- Inside a robot joint, wires rise through a notch in a round circuit board, close to a spinning brake star. This part holds them still and keeps them off the star.
- Datum: the board's flat edge at the notch's middle; x points outward, and z 0 is the board's top.
- Board: 1.6 mm thick. The notch is 11 mm wide and 7.5 mm deep, with a 2.2 mm hole at x -10.1, y -1.8.
- Star: it sweeps up to x -6.0 in the tightest joint, from z -8.5 to -10.0.
- Wires: three motor leads of 1.7 or 1.35 mm on one side, and a supply and bus bundle of 2.5 to 3.4 mm on the other. They already have plugs on.
- It must come out by hand, since plugs pass the notch at service.
- Warm and dry; 18,000 a year.

The part must snap in by hand, grip wires and insulate them, which one piece of NBR can do if its filler is mineral: the usual carbon black can make it conduct, and its lip lies on the circuit board. It is compression moulded, and soft enough for its barbs to be stripped out of the cavity.

A plug fills the notch. A lip, 0.7 mm wider all round, rests on the board, and barbs catch beneath it. A 2.2 mm peg in the board's hole keeps the guide from sliding outward.

Since the wires have plugs on, they can't be threaded. Two lanes therefore open to the outer edge through 0.8 mm slits, and the wires are pressed in sideways. Three leads of 1.7 mm measure 3.7 mm together. The thinner leads measure 2.9 mm together, and the thinner supply and bus bundles go down to 2.5 mm: in lanes of 3.2 mm they would have 0.3 and up to 0.7 mm of room and could slide along them. The motor leads' lane is therefore 2.6 mm, and the bundle's, on the peg's side, 2.3 mm. This squeezes the motor leads by 0.3 to 1.1 mm and the bundles by 0.2 to 1.1 mm.

Below the board hangs an apron with a 0.9 mm wall. It reaches z -11.0, 1 mm past the star. Its face toward the star is at x -4.9, so 1.1 mm remain to the star in the tightest joint.

The model, in CadQuery:

```python
"""Wire guide. Nitrile rubber, pushed into the board's notch. Its slit lanes grip the motor leads and the joint's wires, and its apron keeps them off the brake star."""

import cadquery as cq

WHEEL_UP = 3.6
LOW_POST = 12
BOARD_T = 1.6
BOARD_NOTCH_W, BOARD_NOTCH = 11, 7.5
PEG_D, PEG_AT, NOTCH_LIP, NOTCH_LIP_T, NOTCH_BARB = 2.2, (-10.1, -1.8), 0.7, 1.6, 0.5  # the wire guide in the notch
LEADS_LANE_D, BUNDLE_LANE_D = 2.6, 2.3  # each under its thinnest wires, 2.9 and 2.5 together
LANE_X, LANE_Y, LANE_SLIT, APRON_ROOM, APRON_T = -2, 2.6, 0.8, 4, 0.9  # its two lanes and its apron


def rounded(length, width, radius):
    return cq.Sketch().rect(length, width).vertices().fillet(radius)


side, drop = BOARD_NOTCH_W / 2, LOW_POST - WHEEL_UP + 1

lip = (
    cq.Workplane("XY")
    .placeSketch(rounded(2 * (BOARD_NOTCH + NOTCH_LIP), 2 * (side + NOTCH_LIP), 2 + NOTCH_LIP))
    .extrude(NOTCH_LIP_T)
)
tab = (
    cq.Workplane("XY")
    .center(PEG_AT[0] + PEG_D, PEG_AT[1])
    .slot2D(3 * PEG_D + 1, PEG_D + 1)
    .extrude(NOTCH_LIP_T)
)
plug = cq.Workplane("XY").placeSketch(rounded(2 * BOARD_NOTCH, BOARD_NOTCH_W, 2)).extrude(-BOARD_T)
peg = cq.Workplane("XY").center(*PEG_AT).circle(PEG_D / 2).extrude(-BOARD_T)
apron = (
    cq.Workplane("XY")
    .workplane(offset=-BOARD_T)
    .placeSketch(rounded(2 * (APRON_ROOM + APRON_T), BOARD_NOTCH_W, 1))
    .extrude(-drop, taper=0.6)
)
barbs = [(side + NOTCH_BARB, -BOARD_T), (side - NOTCH_BARB, -BOARD_T - 3)]
barb = (
    cq.Workplane("YZ")
    .polyline(barbs + [(-y, z) for y, z in barbs[::-1]])
    .close()
    .extrude(APRON_ROOM - 0.5, both=True)
)
room = (
    cq.Workplane("XY")
    .workplane(offset=-BOARD_T - drop)
    .placeSketch(rounded(2 * APRON_ROOM, BOARD_NOTCH_W - 2 * APRON_T, 1.5))
    .extrude(drop, taper=0.6)
)
guide = lip.union(tab).union(plug).union(peg).union(apron).union(barb).cut(room)

for d, y in ((BUNDLE_LANE_D, -LANE_Y), (LEADS_LANE_D, LANE_Y)):
    lane = cq.Workplane("XY").center(LANE_X, y).circle(d / 2).extrude(20, both=True)
    slit = (
        cq.Workplane("XY")
        .box(BOARD_NOTCH, LANE_SLIT, 40, centered=(False, True, True))
        .translate((LANE_X, y, 0))  # runs out past the outer edge
    )
    guide = guide.cut(lane.union(slit))

guide = guide.cut(cq.Workplane("XY").box(20, 20, 40, centered=(False, True, True)).translate((0.5, 0, 0)))

result = guide
```
